Job: the ring a technician pulls to part a coolant coupling. It also keeps the latch balls in. Depths are from the socket's mouth.

- It slides on a 20.14 mm head, which tapers from 8.7 mm to 18.1 mm across at 10.5 mm; the shoulder there is the forward stop. A 16 mm neck follows.
- At 25.5 mm a 19.8 mm tube begins. Its face is the rear stop, after 3.6 mm of travel.
- A spring, 16.4 mm inside and 18.6 outside, pushes the sleeve forward from that face with 11 to 13 N. It needs 13.5 mm of length.
- Four 3 mm lock balls at 5.5 mm: tops at radius 10.04 when locked, 10.7 when free. They press outwards with up to 59 N each.
- Four 3.5 mm trip balls at 3 mm run 2.7 mm back on connecting and push the sleeve along; their tops rise from radius 10.4 to 11.2.
- A 21 × 1.5 mm colour ring sits outside.

No coolant reaches it. Keep within 27 mm across. We need 50,000 yearly.

Hard balls roll and press on this piece, and it stays dry. So it is stainless 420, turned from hollow bar, hardened to 50 HRC and ground where the balls run.

A cylindrical land of 20.2 mm, from 4.2 to 9 mm, covers the lock balls. Being cylindrical, it gives their outward push no way to move the sleeve. Ahead of it a 38° cone lets the trip balls drive the sleeve back, and a 22.5 mm relief clears their tops by 0.05 mm. That leaves a front rim of only 0.5 mm, which a hard knock could dent.

Behind the land the bore tapers in, which keeps 0.8 mm of wall under the colour ring's groove; a straight bore would leave 0.45 mm. A 1.5 mm flange with a 16.3 mm bore stops on the shoulder and carries the spring. The step at 21.9 mm is the rear stop. Two 23.8 mm bands with a 21.5 mm waist between them give the fingers a hold.

The model, in CadQuery:

```python
"""Release sleeve."""

from math import radians, tan
import cadquery as cq

RAMP = 35
PLAY = 0.1
EDGE = 0.3
LEAD_IN = 30
LAND_D, LAND_AT, LAND_END, CAM = 20.2, 4.2, 9, RAMP + 3  # the cam is this sleeve's cone, RAMP the angle of the cone on the plug that drives the trip balls; the two pinch the balls between them
CAGE_L = 10.5
NECK_D = 16
TUBE_D = 19.8
TUBE_AT = 25.5
SLEEVE_AT, SLEEVE_END, RIM_D, RELIEF_D = 0.3, 31, 23.5, 22.5
BAND_D, WAIST_D, BAND, GRIP = 23.8, 21.5, (7.1, 13), (20.4, 25.2)
WEB_D, WEB_END, POCKET_D, SKIRT_D, RELEASE = NECK_D + 3 * PLAY, 12, 19, TUBE_D + 1.5 * PLAY, 3.6
SLEEVE_GROOVE = (21.1, 9.8, 1.6)


def run(d0, d1, angle=45):
    """Length of a cone between two diameters, at an angle to its axis."""
    return abs(d1 - d0) / 2 / tan(radians(angle))


CAGE_TAPER = 2 * (CAGE_L - LAND_END) * tan(radians(LEAD_IN))
STEP = run(WAIST_D, BAND_D)
SLEEVE_OUTSIDE = [
    (RELIEF_D, SLEEVE_AT), (RIM_D, SLEEVE_AT), (RIM_D, BAND[0] - run(RIM_D, BAND_D)), (BAND_D, BAND[0]),
    (BAND_D, BAND[1]), (WAIST_D, BAND[1] + STEP), (WAIST_D, GRIP[0] - STEP), (BAND_D, GRIP[0]),
    (BAND_D, GRIP[1]), (WAIST_D, GRIP[1] + STEP), (WAIST_D, SLEEVE_END - EDGE), (WAIST_D - 2 * EDGE, SLEEVE_END)]
SLEEVE_LOCK = [
    (RELIEF_D, LAND_AT - run(LAND_D, RELIEF_D, CAM)), (LAND_D, LAND_AT), (LAND_D, LAND_END), (LAND_D - CAGE_TAPER, CAGE_L),
    (WEB_D + 2 * EDGE, CAGE_L), (WEB_D, CAGE_L + EDGE)]
SLEEVE_POCKET = [
    (WEB_D, WEB_END), (POCKET_D, WEB_END), (POCKET_D, TUBE_AT - RELEASE), (SKIRT_D, TUBE_AT - RELEASE), (SKIRT_D, SLEEVE_END)]


def turned(corners):
    """Turned piece from the (diameter, z) corners of its half section."""
    return (
        cq.Workplane("XZ")
        .polyline([(d / 2, z) for d, z in corners])
        .close()
        .revolve(360, (0, 0, 0), (0, 1, 0))
    )


def groove(root, start, width, mouth):
    return turned([(root, start), (mouth, start), (mouth, start + width), (root, start + width)])


sleeve = (
    turned(SLEEVE_OUTSIDE + SLEEVE_POCKET[::-1] + SLEEVE_LOCK[::-1])
    .faces("<Z")
    .edges(cq.selectors.RadiusNthSelector(-1))
    .fillet(EDGE)
    .cut(groove(*SLEEVE_GROOVE, BAND_D))
)

result = sleeve
```
